A short shaft is wanted to carry a chain sprocket on a worm reducer, with no bearing of its own. The reducer has a hollow output, 25 mm H7 with an 8 mm keyway and 92 mm long. Measured from its inner face, the sprocket's 30 mm hub begins 33 mm out and its teeth stand at 59 mm. The hub has the same bore and keyway, and an M6 set screw that fixes it endways on the shaft; a loose sleeve fills the gap between it and the reducer.

It passes 31 N m, 45 N m at peak, and at that peak the chain pulls sideways with about 1.5 kN. The shaft has to be held endways from the reducer's outer side, the only side a mechanic can reach. Two go into each machine, 40 a year.

The stub hangs out of the reducer, so bending at the reducer's face decides. There 1,500 × 59 / (π × 25³ / 32) = 58 MPa, and torsion adds 15 MPa, which is modest for C45. A constant 25 mm, turned and ground, therefore fits both bores with no step.

It is 157 mm long: 92 mm in the reducer and 65 mm outside, 2 mm past the hub. The outer end is flush with the hollow shaft, so one large washer lies on both. An M12 thread 24 mm deep in that end takes its screw.

Two keyways for 8 x 7 x 25 mm keys lie in one line, each at about the middle of its hub. At peak a key carries 45,000 / 12.5 = 3.6 kN. On 17 mm of straight flank, 3 mm high, that is 71 MPa.

The part in CadQuery (millimetres):

```python
"""Drive stub, standing on its sprocket end at z = 0; the reducer's inner face lies at z = 65, its outer face at z = 157."""

import cadquery as cq

T5 = 4.76
T6 = 6.35
ROLLER_40 = dict(wide=16, collar=3)
KEY_8 = (8, 7, 25)
KEY_PROUD = 3
WORM_50 = dict(wide=92)
SHAFT_D = 25
HUB_MID = 11
TABLE_REAR = 1880
REAR_IN = TABLE_REAR - T6
ROLL_CHAIN_Y = REAR_IN - ROLLER_40["collar"] - ROLLER_40["wide"] / 2
MOTOR_SPACER = 37


def tap_drill(d):
    return {5: 4.2, 6: 5, 8: 6.8, 10: 8.5, 12: 10.2, 14: 12, 16: 14, 24: 21}[d]


def blind_thread(d, depth, top):
    """Tapped hole down from z = top; the core hole runs on 0.75 d and ends in the drill's point."""
    r, floor = tap_drill(d) / 2, depth + 0.75 * d
    return (
        cq.Workplane("XZ", origin=(0, 0, top))
        .polyline([(0, 0), (d / 2, 0), (d / 2, -depth), (r, -depth), (r, -floor), (0, -floor - 0.6 * r)])
        .close()
        .revolve(360, (0, 0), (0, 1))
    )


def tapped_rod(d, length, thread, depth, edge=0.5):
    return (
        cq.Workplane("XY")
        .circle(d / 2)
        .extrude(length)
        .faces("<Z or >Z")
        .edges()
        .chamfer(edge)
        .cut(blind_thread(thread, depth, length))
    )


def keyways(d, places, key):
    """DIN 6885 keyways at the heights z in the +X side of a shaft along Z."""
    wide, high, long = key
    floor = cq.Plane(origin=(d / 2 + KEY_PROUD - high, 0, 0), xDir=(0, 0, 1), normal=(1, 0, 0))
    return cq.Workplane(floor).pushPoints([(z, 0) for z in places]).slot2D(long, wide).extrude(high)


ZONE_GEAR_Y = TABLE_REAR + T5 + MOTOR_SPACER + WORM_50["wide"] / 2
STUB_LONG, STUB_THREAD = 157, (12, 24)
STUB_Y = ZONE_GEAR_Y + WORM_50["wide"] / 2 - STUB_LONG  # it ends flush with the hollow shaft, so that its washer lies on both
STUB_KEYWAYS = [y - STUB_Y for y in (ROLL_CHAIN_Y + HUB_MID + 1, ZONE_GEAR_Y)]

stub = tapped_rod(SHAFT_D, STUB_LONG, *STUB_THREAD, 1).cut(keyways(SHAFT_D, STUB_KEYWAYS, KEY_8))

result = stub
```
